Deck panels on a mobile robot come in two halves so that they can be lifted off past a moving bridge. Something has to support them where the halves meet.

Requirements:
- Span the 315 mm between the facing sides of two parallel 25 mm square 6061 frame tubes.
- Present a level top, 3 mm above the tops of those tubes, under both panel edges.
- Take M4 panel screws from above, 45.5 and 289.5 mm from the inner tube's face. Each screw sits on the seam and holds both halves.
- Take the ends of 20 mm square stringers on both sides, at 51.5 and 180.5 mm from the same face.
- Carry a hand's 150 N anywhere along it.
- The panels come off for service, so the threads must last.
- Yearly need: 30.

Strength hardly matters here. With 150 N at mid-span the moment is 150 × 315/4 = 11.8 N m. A 25 mm square tube with 1.5 mm walls has a section modulus of 1,042 mm³, so it sees 11 MPa. The light wall is enough, and the 25 mm width gives both panel edges a landing on either side of the seam.

The tube is 6061, like the frame, so that it can be welded in. It is sawn square to 315 mm.

A 1.5 mm wall holds only two turns of an M4 thread, too few for panels that are removed often. Two 6 mm holes therefore take steel rivet nuts. Their mouths are countersunk 0.5 mm, so the nuts' heads lie flush and the panels lie flat. Both holes are drilled in a jig.

CAD program (CadQuery, mm):

```python
"""Seam tie. It lies along y with its middle at the origin and its top toward +z; the inner tube's face is at y = -157.5."""

import cadquery as cq

TUBE = 25
THICK_WALL = 3
THIN_WALL = 1.5
TRACK = 340  # between the middles of the two frame tubes
PANEL_SCREW_Y = (58, 302)  # from the inner tube's middle
RIVET_NUT, RIVET_HEAD = {4: (6, 9.2, 4.5), 5: (7, 10.4, 5.5)}, 0.5  # hole, length as set, thread; depth of the small head

IN_WALL = THICK_WALL + 1
SEAM_TIE_HOLES = [(0, y - TRACK / 2) for y in PANEL_SCREW_Y]
size = TUBE
wall = THIN_WALL
length = TRACK - TUBE

tube = (
    cq.Workplane("XZ")
    .rect(size, size)
    .rect(size - 2 * wall, size - 2 * wall)
    .extrude(length / 2, both=True)
)

hole_d = RIVET_NUT[4][0]
result = (
    tube.faces(">Z")
    .workplane(origin=(0, 0, 0))
    .pushPoints(SEAM_TIE_HOLES)
    .cskHole(hole_d, hole_d + 2 * RIVET_HEAD, 90, depth=IN_WALL)
)
```
